A prosthetic finger has a ratchet pawl that must stay lifted while the finger opens after full closing. A small lever in the pawl's button does this. Datum: knuckle axis, x along the finger, z to its back, pawl seated.

- Hinge: 2 mm pin at (32, 4), in the button.
- The button swings about (21.5, -3.5), up to 10.6° down, and is pushed back up with about 50 N mm. At full closing, ramps on the track lift the pawl and so hold the button about 8° down.
- Catch: the rear edge of the button's window, at x 25 from z 5.2 upwards, fixed to the finger.
- The lever is worked by two lugs on the track. The track's face has radius 16, the lugs 17.3. One lifts the lever at full closing, the other pulls it down just before straight.
- In between it must stay where it was put; a side spring of 1.8 N gives friction.
- Free lane: 0.75 to 2.1 mm from the finger's middle plane.
- Wet use, 250,000 cycles. 500 a year.

The lane is 1.35 mm wide, so the lever is cut from 1 mm hard 301 strip and needs no heat treatment. Its eye, 4 mm across, is drilled to 2.1 mm to turn freely on the pin.

The catching face is an arc of 8.1 mm radius about the hinge. The window's edge therefore pushes straight through the pin and cannot turn the lever. The lug that resets it has only friction to overcome, although the button keeps pressing. That press is small: its line passes the button's pivot at 9.3 mm, and 50 N mm over 9.3 mm is under 6 N.

At full closing, with the button 8° down, the hinge has moved about 0.9 mm forward and 1.5 mm down. The edge is then 8.4 mm from the hinge, and the arc can pass up in front of it with 0.3 mm to spare. When the button rises again, the arc meets the edge and holds.

The tail reaches back to x 16.5. That leaves 0.5 mm over the plain track while the pawl is seated. The lugs meet the tail only with the button down, which carries it forward, so it is then about 0.5 to 0.8 mm inside their reach, and least at the lug that resets it.

The part in build123d (millimetres):

```python
"""Release prop, drawn flat: Y here is the finger's z, and Z is the thickness, across the finger."""

from math import cos, radians, sin
from build123d import *

PIN_RUN_D = 2.1
PROP_AT = (32, 4)
PROP_T = 1
PROP_EYE_R = 2
BARB_R, BARB_ANGLES = 8.1, (174, 188)
PROP_TAIL = [(16.5, -0.6), (16.5, -1.8), (17.8, -1.8), (25, 1.4), (32, 2.6), (32, 4.6), (26.2, 3.5)]


def polar(radius, angle, x=0):
    return x + radius * cos(radians(angle)), radius * sin(radians(angle))


barb = [Vector(PROP_AT) + Vector(polar(BARB_R, a)) for a in BARB_ANGLES]
with BuildPart() as prop:
    with BuildSketch():
        with BuildLine():
            RadiusArc(*barb, -BARB_R)
            Polyline(barb[1], *PROP_TAIL, barb[0])
        make_face()
        with Locations(PROP_AT):
            Circle(PROP_EYE_R)
    extrude(amount=PROP_T)
    with Locations(PROP_AT):
        Hole(PIN_RUN_D / 2)

result = prop.part
```
